The status display of our gallery robot sits behind a smoked acrylic pane in an aluminium side plate. Something has to hold that pane and keep the hose out, without screws or a frame in view.

From the window's centre: the plate has a recess 180 × 62 mm, 3 mm deep, with corners cut by 6 mm. A ledge 5 mm wide, and 6.8 mm at the cut corners, runs round its floor. The opening inside is 170 × 52 mm, with corners cut by 5.6 mm and rounded to a radius of 4.2 mm. The pane is 178 × 60 × 2 mm and must lie flush with the plate's outside.

The robot is assembled at 20 °C and works from -30 to +60 °C. Acrylic grows about 47 millionths per kelvin more than aluminium. One window per robot, 100 robots a year.

Pane and plate grow differently, so the joint has to give. Over 50 K each end of the pane moves 89 × 50 × 47 × 10⁻⁶ = 0.21 mm. A thin, hard glue line would take that as a large shear; foam 1 mm thick shears by about a fifth.

I therefore use double-sided acrylic foam tape. Its 1 mm and the pane's 2 mm fill the 3 mm recess, so the pane lies flush.

The tape is one closed frame, laser-cut from sheet. Four strips would leave four joints for water to find. Outside it follows the pane, 178 × 60 mm; inside it ends at the opening, 170 × 52 mm. That makes it 4 mm wide along the sides and a little more at the corners, so the whole overlap of pane and ledge is bonded and no tape shows in the opening.

The part in CadQuery (millimetres):

```python
"""Window tape."""

import math
import cadquery as cq

WINDOW_L = 180
WINDOW_H = 62
WINDOW_CORNER = 6
WINDOW_LEDGE = 5
TAPE_T, PANE_GAP = 1, 1


def octagon(w, h, corner, r, inset, t):
    """A rectangle with cut corners, moved in by inset all round."""
    u, v, c = w / 2 - inset, h / 2 - inset, corner - inset * (2 - math.sqrt(2))
    points = [(u - c, -v), (u, c - v), (u, v - c), (u - c, v), (c - u, v), (-u, v - c), (-u, c - v), (c - u, -v)]
    return cq.Workplane("XY").polyline(points).close().extrude(t).edges("|Z").fillet(r)


def make_window_tape():
    tape = octagon(WINDOW_L, WINDOW_H, WINDOW_CORNER, 3, PANE_GAP, TAPE_T)
    opening = octagon(WINDOW_L, WINDOW_H, WINDOW_CORNER + WINDOW_LEDGE / 2, 4.2, WINDOW_LEDGE, TAPE_T)
    return tape.cut(opening)


result = make_window_tape()
```
